Lid for a phone stand's body. It hides screws and a cable hatch and locks a swivelling camera in place. The datum is where the body's axis meets its top plane, which slopes 15° down to the front.

- Recess: 42.5 mm across, 1.6 deep, centred 1 mm forward. Its left rim has a scoop 7 mm wide.
- Two slots 5.5 mm wide, outer faces at x ±17.05, each with a ledge to catch under, 9 mm down.
- Camera pivots, 3 mm across, lie 17.3 forward and 19 down, in forks at x ±8.2 to ±9.9 that are open above and behind. This part closes them.
- A tab on the camera, topping out 11.3 above the pivots and 1.4 thick, all of it behind their axis when the camera looks level, must stop at 16° of upward aim.
- Opened for service without tools; 100,000 a year.

Opening without tools calls for snaps that a fingernail can free. Two hooks, 5.4 mm wide, catch under the ledges by 0.5 mm with a 50° ramp, so a pull on the lid bends them inward and frees them. At 1.25 mm thick and 7.7 mm long the strain is 1.5 x 1.25 x 0.5/7.7² = 1.6 %, which ABS stands repeatedly.

The disc is 42.2 mm across and 1.6 mm thick, flush in its recess. A flat cut 1.1 mm into its left rim lets the nail under, and also takes the mould's gate out of reach of the recess wall.

Two fingers reach down into the forks and close them above and behind the pivots, with 0.1 mm of play. A rib 6 mm wide between them meets the camera's tab. One moulding thus replaces separate bearing caps and a stop.

CAD program (build123d, mm):

```python
"""Top cap, drawn in its place on the body: the origin is on the body's axis, 90 below the datum, with z up and y to the front."""

from math import cos, radians, sin, tan
from build123d import *

FINE = 0.6
CROWN_Z = 98
TOP_Z = 90
TOP_SLOPE = 15
CAP_D = 42.2
CAP_Y = 1
CAP_T = 1.6
CAP_HOOK_X = 17
CAP_HOOK_Y = 0
CAP_HOOK_W = 5.4
CATCH_Z = 81
BARB = 0.55
CATCH_RAMP = 50
NAIL_FLAT = 1.1
EYE_Y = 17.3
EYE_Z = 71
TRUNNION_D = 3
FORK_X = 8.2
FORK_T = 1.7
AIM_RANGE, TAB_T, TAB_R = (-10, 16), 1.4, 11.3
UP, DOWN, FRONT, BACK, RIGHT, LEFT = (0, 0, 1), (0, 0, -1), (0, 1, 0), (0, -1, 0), (1, 0, 0), (-1, 0, 0)
SIDES = (1, -1)
CUT = Mode.SUBTRACT
BASE = (Align.CENTER, Align.CENTER, Align.MIN)
TOP = Plane((0, 0, TOP_Z), x_dir=RIGHT, z_dir=(0, sin(radians(TOP_SLOPE)), cos(radians(TOP_SLOPE))))


def facing(at, way):
    """The plane through a point that looks along an axis."""
    return Plane(at, x_dir={UP: RIGHT, BACK: RIGHT, DOWN: LEFT, FRONT: LEFT, RIGHT: FRONT, LEFT: BACK}[way], z_dir=way)


def oblong(w, h, corner=0, at=(0, 0)):
    with BuildSketch() as sketch:
        with Locations(at):
            if 2 * corner == min(w, h):
                SlotOverall(max(w, h), min(w, h), rotation=0 if w > h else 90)
            elif corner:
                RectangleRounded(w, h, corner)
            else:
                Rectangle(w, h)
    return sketch.sketch


def outline(*points):
    with BuildSketch() as sketch:
        with BuildLine():
            Polyline(*points, close=True)
        make_face()
    return sketch.sketch


def drafted(sketch, plane, length, angle=FINE, mode=Mode.ADD):
    """Extrudes a sketch from a plane, narrowing by the draft angle."""
    with BuildPart() as prism:
        extrude(sketch, amount=length, dir=UP)
    solids = [s.draft(s.faces().filter_by(Plane.XY, reverse=True), Plane.XY, angle) if angle else s for s in prism.solids()]
    add([plane.location * s for s in solids], mode=mode)


def rib(at, way, w, h, length, angle=FINE, corner=0, mode=Mode.ADD):
    """A rib, or a pocket if it is cut."""
    drafted(oblong(w, h, corner), facing(at, way), length, angle, mode)


def peg(at, way, d, length, angle=FINE, mode=Mode.ADD):
    """A round boss, or a hole if it is cut."""
    with Locations(facing(at, way)):
        if angle:
            Cone(d / 2, d / 2 - length * tan(radians(angle)), length, align=BASE, mode=mode)
        else:
            Cylinder(d / 2, length, align=BASE, mode=mode)


def hook(catch, length, width):
    """A snap hook whose catch is ramped, so that a fingernail frees it. The ramp starts in the plane: the barb stands out along x, and the tip leads along z."""
    crest = BARB / tan(radians(CATCH_RAMP))
    with BuildPart() as arm:
        side = outline((-1.25, -length), (0, -length), (0, 0), (BARB, crest), (BARB, crest + 0.3), (-0.15, crest + 2), (-1.05, crest + 2))
        drafted(side, Plane.XZ.offset(-width), 2 * width, 0)
        rib((0, 0, -length), UP, 5, width, length + 3, mode=Mode.INTERSECT)
    return catch.location * arm.part


def cap_disc(d, top, bottom):
    with BuildPart() as disc:
        peg((0, CAP_Y, CROWN_Z + 1), DOWN, d + 0.2, 20)
        split(bisect_by=TOP.offset(top), keep=Keep.BOTTOM)
        split(bisect_by=TOP.offset(bottom), keep=Keep.TOP)
    return disc.part


seat = TRUNNION_D / 2 + 0.1
with BuildPart() as cap:
    for side in SIDES:  # fingers close the camera's forks, hooks hold the cap
        rib((side * (FORK_X + FORK_T / 2), EYE_Y - 1.4, TOP_Z - 2), DOWN, FORK_T + 0.1, 6, TOP_Z - 2 - EYE_Z + seat - 0.15)
        add(hook(Plane((side * CAP_HOOK_X, CAP_HOOK_Y, CATCH_Z + 0.05), x_dir=(side, 0, 0), z_dir=DOWN), TOP_Z - CATCH_Z, CAP_HOOK_W))
    aim = radians(AIM_RANGE[1])  # a rib ends the camera's aim upward
    rib((0, EYE_Y - TAB_T * cos(aim) - TAB_R * sin(aim) - 0.65, TOP_Z - 2), DOWN, 6, 1.4, TOP_Z - 2 - EYE_Z - TAB_R + 1.6)
    drafted(oblong(8, 8, seat, (EYE_Y - seat + 4, EYE_Z + seat - 4)), facing((-CAP_D / 2, 0, 0), RIGHT), CAP_D, 0, CUT)
    split(bisect_by=TOP.offset(-CAP_T / 2), keep=Keep.BOTTOM)
    add(cap_disc(CAP_D, 0, -CAP_T))
    split(bisect_by=Plane((NAIL_FLAT - CAP_D / 2, 0, TOP_Z), z_dir=(1, 0, tan(radians(FINE)))), keep=Keep.TOP)  # a flat lets a fingernail under the cap, and takes the gate

result = cap.part
```
